In a laboratory shaker, three cranks carry a table round a 16 mm circle at 300 rpm. This part joins their bearings to the four posts that bear the flask platform. Origin: its centre, at the underside; y rearward.

- Bearing cups, 55 mm across, lie against the underside at (0, −80) and (±110, 90). Each has three M5 threads on a 43 mm circle, the first toward the rear. The bearings are 32 mm across and flush with the cups' tops.
- The crank pins, 12 mm across with circlips, rise 4 mm above the underside.
- The cups must be able to shift 0.5 mm in assembly, so that the cranks do not bind.
- Posts with M6 studs stand on top at (±140, ±105).
- Worst load: with the platform drawn out, 167 N acts 380 mm ahead of the centre.
- Every kilogram that swirls adds 7.9 N of shaking force.
- Drips are possible.
- 800 a year.

The drawn-out platform sets the thickness. Its 167 N, 380 mm ahead, presses each front post down with 167 × 485/210/2 = 193 N. Those posts stand 140 mm to either side of the front crank, so the plate bends there with 27 N m. If the strip ahead of the window carries this alone, 57 mm is left beside its holes. At 6 mm thick that gives 27 000/342 = 79 MPa, a third of the steel's yield.

I cut it by laser from S235 plate, 310 × 250 mm, then drill and tap the posts' M6 holes in a jig. Zinc plating guards against drips.

The 27 mm holes over the cranks clear the pins and circlips, yet lap each bearing's outer ring by 2.5 mm, so the plate rests on it. The cups' M5 screws pass through 6 mm holes, which gives the 0.5 mm of shift before they are tightened.

A 140 × 130 mm window takes about 0.8 kg off the swirling mass.

The part in FreeCAD (millimetres):

```python
"""Drive plate."""

import math

import FreeCAD as App
import Part
from FreeCAD import Vector

CRANK_XY = ((0, -80), (-110, 90), (110, 90))
CAP_HOLE = 27
CUP_PCD = 43
PLATE = (310, 250)
PLATE_T = 6
POST_XY = (140, 105)
PLATE_WINDOW = (140, 130)
PLATE_WINDOW_Y = 30
CUP_HOLES = [
    (CUP_PCD / 2 * math.cos(math.radians(a)), CUP_PCD / 2 * math.sin(math.radians(a)))
    for a in (90, 210, 330)
]
CUP_SCREWS = [(x + dx, y + dy) for x, y in CRANK_XY for dx, dy in CUP_HOLES]
POSTS = [(x, y) for x in (-POST_XY[0], POST_XY[0]) for y in (-POST_XY[1], POST_XY[1])]


def rounded_plate(width, height, radius, y=0):
    box = Part.makeBox(width, height, PLATE_T, Vector(-width / 2, y - height / 2, 0))
    corners = [e for e in box.Edges if e.BoundBox.ZLength > PLATE_T / 2]
    return box.makeFillet(radius, corners)


def pierce(shape, places, d):
    return shape.cut([Part.makeCylinder(d / 2, PLATE_T, Vector(x, y, 0)) for x, y in places])


plate = rounded_plate(*PLATE, 15)
plate = plate.cut(rounded_plate(*PLATE_WINDOW, 20, PLATE_WINDOW_Y))
plate = pierce(plate, CRANK_XY, CAP_HOLE)
plate = pierce(plate, CUP_SCREWS, 6)  # the cups float until the three cranks are in line
plate = pierce(plate, POSTS, 6)

result = plate
Part.show(result)
```
